- The fast shaft of a hollow robot joint. It carries the motor's magnets and drives a strain-wave gear.
- Datum: front face of the fixed ball bearing, 40 × 50 × 6, which lies from −6 to 0 mm.
- Behind it: a brake hub, bore 39, to −26.5; then an encoder ring, bore 39, to −30, held by a set screw.
- Ahead: magnet ring, bore 44, from 6 to 44; floating bearing 40 × 50 × 6 from 49 to 55; lip seal for a 40 mm shaft from 57 to 61; wave generator, bore 39, from 62 to 78.
- A 30 mm tube turns slowly inside and must not touch.
- 3,000 rpm; 11 N m at peak.
- Grease at the front end, dry behind the seal.
- 600 a year.

Strength is no problem here. At the thinnest part, 39 mm outside and 32 mm inside, 11 N m gives 11,000 / 6,370 = 1.7 MPa. What matters is that bearings, seal and wave generator run true to each other. So the shaft is drilled and turned from heat-treated 42CrMo4, and then all its seats but the magnets' are ground in one holding. At about 30 HRC that steel is too soft for the seal's track, where the lip runs at π × 0.040 × 50 = 6.3 m/s. Before grinding, the track is therefore induction-hardened to 55 HRC; it is then plunge-ground, so that no spiral marks carry grease past the lip.

The 32 mm bore clears the inner tube by 1 mm all round. Diameters step down from the middle to both ends, so that no part has to be forced over another's seat. That is why the seal's track is ground to 39.95 mm, from 55.5 to 61.5 mm. At 40.01 mm, like the journal behind it, the floating bearing would be pressed across the track with 0.01 mm of interference and could score it; at 39.95 mm it passes with 0.05 mm of play. The lip doesn't mind, for a seal for 40 mm takes a shaft to h11, which may be as small as 39.84 mm. The magnets go on from the rear, bonded on 43.96 mm, and stop against a 1.5 mm collar.

Both bearing journals are 40.01 mm. The brake hub and the wave generator are pressed on 39.04 mm. The encoder's seat is only 38.97 mm, so that ring slides on and can come off again.

CAD program (CadQuery, mm):

```python
"""Rotor shaft 40. The brief's datum, the front face of the fixed bearing, lies at z = -108 here; z runs forward, to the wave generator."""

import cadquery as cq

FIT, BOND = 0.03, 0.04  # play of a pilot and of a bonded seat
PRESS = 0.04
JOURNAL = 0.01
TRACK = 0.05  # play of the floating bearing as it passes over the shaft seal's track
WAVE_SPRING = 1
ENCODER_RING = 3.5
ENCODER_GAP = 0.5

# Joint module 40. z runs from the driver board to the output; z = 0 is the face that seats on the link.
cup = (103, 53, 16)  # flexspline: outside, length of the gear, width of the wave generator
boss_z = 6  # face of the flexspline's boss
motor = (47, 5.5)  # stator length, end turns
ball = (40, 50, 6)  # rotor bearings: bore, outside, width
shaft_seal = (50, 4)  # outside, width
shield = 10  # thickness
brake = 17  # length
tube = 30  # centre tube: outside

ring_z = boss_z - cup[1]  # Rear face of the ring gear; the motor housing begins here.
# Inner face of the motor housing's front wall, which holds seal, wave spring and floating bearing.
wall_z = ring_z - shaft_seal[1] - 1 - WAVE_SPRING - ball[2]
shield_z = wall_z - motor[0] - 1
fixed_z = shield_z - 1 - ball[2]  # Rear face of the fixed bearing.
encoder_z = shield_z - shield - brake
rotor_bore = ball[0] + 4


def rotor_shaft_outline():
    """From the rear: encoder ring, brake hub, fixed bearing, rotor against a collar, floating bearing and seal, wave generator.
    The seal's track is induction-hardened to 55 HRC, then plunge-ground."""
    ring, end, journal, track = ((ball[0] + size) / 2 for size in (-1 - FIT, -1 + PRESS, JOURNAL, -TRACK))
    bore, rear, front = tube / 2 + 1, encoder_z - ENCODER_GAP - ENCODER_RING, ring_z + 1 + cup[2]
    seat, collar, shoulder = (rotor_bore - BOND) / 2, wall_z - motor[1] + 0.5, fixed_z + ball[2]
    return [
        (bore, rear), (ring - 0.4, rear), (ring, rear + 0.4), (ring, encoder_z - ENCODER_GAP), (end, encoder_z),
        (end, fixed_z), (journal, fixed_z + 0.5), (journal, shoulder), (seat - 0.3, shoulder), (seat, shoulder + 0.3),
        (seat, collar), (seat + 1.5, collar), (seat + 1.5, collar + 1.5), (seat, collar + 1.5), (seat, wall_z), (journal, wall_z),
        (journal, wall_z + ball[2]), (track, wall_z + ball[2] + 0.5), (track, ring_z + 0.5),
        (end, ring_z + 1), (end, front - 0.4), (end - 0.4, front), (bore, front),
    ]


result = cq.Workplane("XZ").polyline(rotor_shaft_outline()).close().revolve(360, (0, 0), (0, 1))
```
